The front bumper of a round robot vacuum carries a decorative brand plate on its top rim. It is the first thing a customer sees on opening the box.
- Datum: the robot's centre axis, and the floor of the plate's recess.
- The recess runs from radius 164.85 to 171.15 mm, between radial lines 11.5° either side of straight ahead.
- Its floor has a dimple, 3.5 mm across and 0.6 deep, at radius 168 on the centre line.
- The plate is glued into the recess.
- The rim beside the recess rises from 0.4 mm above its floor at the inner edge to 1.9 at the outer.
- A fixed glossy panel of radius 160 mm lies inside it, its top 2.9 mm above the recess floor. The bumper moves 4 mm back toward it.
- Metallic colour, no sharp edges; 200,000 a year.

This is a curved bar that fills the recess, from radius 165 to 171 mm, which leaves 0.15 mm at each long side. On the recess's own radial lines the ends would leave less than 0.03 mm each. A coat of paint can fill that, and a moulding 68 mm long varies by more, so the plate might not go in. Its half angle is therefore 11.4° to the recess's 11.5°: that takes 168 × 0.1 × π/180 = 0.29 mm off each end, and leaves about 0.3 mm there.

It is 2.9 mm thick. The flat top then comes level with the glossy panel and stands about 1 mm above the rim's outer edge, so it reads as a separate piece. When the bumper is pushed in by 4 mm, the inner edge still clears the panel by 165 − 4 − 160 = 1 mm.

ABS moulds with a good surface and takes paint well, and the plate carries no load. The top edges have a 0.5 mm radius, which is kinder to fingers and holds paint better than a sharp corner. The four upright corners at the ends have the same 0.5 mm radius, because the inner two stand bare for 2.9 − 0.5 − 0.4 = 2 mm above the rim. The mould is gated on the underside, where the dimple gives the gate's stub room and the face stays clean.

The model, in build123d:

```python
"""Badge. The origin is on the robot's centre axis, 75.1 below the recess's floor; y points straight ahead, z up."""

import math
from build123d import *

DRAFT = 0.6
BODY_R = 174.5
PANEL_R = 160
PANEL_TOP = 78
BADGE_HALF, BADGE_SEAT = 11.4, 75.1  # the recess's half angle is 11.5


def polar(r, angle, centre=(0, 0)):
    return (centre[0] + r * math.cos(math.radians(angle)), centre[1] + r * math.sin(math.radians(angle)))


def discs(d, *centres):
    with BuildSketch() as sketch:
        with Locations(*(centres or [(0, 0)])):
            Circle(d / 2)
    return sketch.sketch


def rings(outer, inner, *centres):
    return discs(outer, *centres) - discs(inner, *centres)


def polygon(*corners):
    """Corners are (x, y), or (x, y, radius) where they are rounded."""
    with BuildSketch() as sketch:
        Polygon(*[corner[:2] for corner in corners], align=None)
        for x, y, r in (corner for corner in corners if len(corner) == 3):
            fillet(sketch.vertices().sort_by_distance((x, y, 0))[0], r)
    return sketch.sketch


def prism(sketch, start, end, draft=None, along="z"):
    """The sketch extruded from start to end, its sides leaning in by the draft; sides up to 3 high have none.
    Along x the sketch is in (y, z), along y in (x, z); a Plane gives any other direction."""
    draft = (DRAFT if abs(end - start) > 3 else 0) if draft is None else draft
    plane, sign = along, 1
    if isinstance(along, str):
        plane, sign = {"x": (Plane.YZ, 1), "y": (Plane.XZ, -1), "z": (Plane.XY, 1)}[along]
    start, end, solids = sign * start, sign * end, []
    for face in sketch.faces():
        solid = Solid.extrude(Pos(0, 0, start) * face, (0, 0, end - start))
        if draft:
            sides = [side for side in solid.faces() if abs(side.normal_at().Z) < 0.5]
            solid = solid.draft(sides, Plane((0, 0, start), z_dir=(0, 0, end - start)), draft)
        solids.append(plane.location * solid)
    return Part(solids)


def pad(*extrusion, **options):
    add(prism(*extrusion, **options))


def badge_plan(by=0):
    return rings(2 * (BODY_R - 3.5 + by), 2 * (PANEL_R + 5 - by)) & polygon((0, -by * 5), polar(200, 90 - BADGE_HALF), polar(200, 90 + BADGE_HALF))


with BuildPart() as badge:
    pad(badge_plan(), BADGE_SEAT, PANEL_TOP)
    fillet(badge.edges().filter_by(Axis.Z) + badge.edges().group_by(Axis.Z)[-1], 0.5)  # the upright corners and the top edges

result = badge.part
```
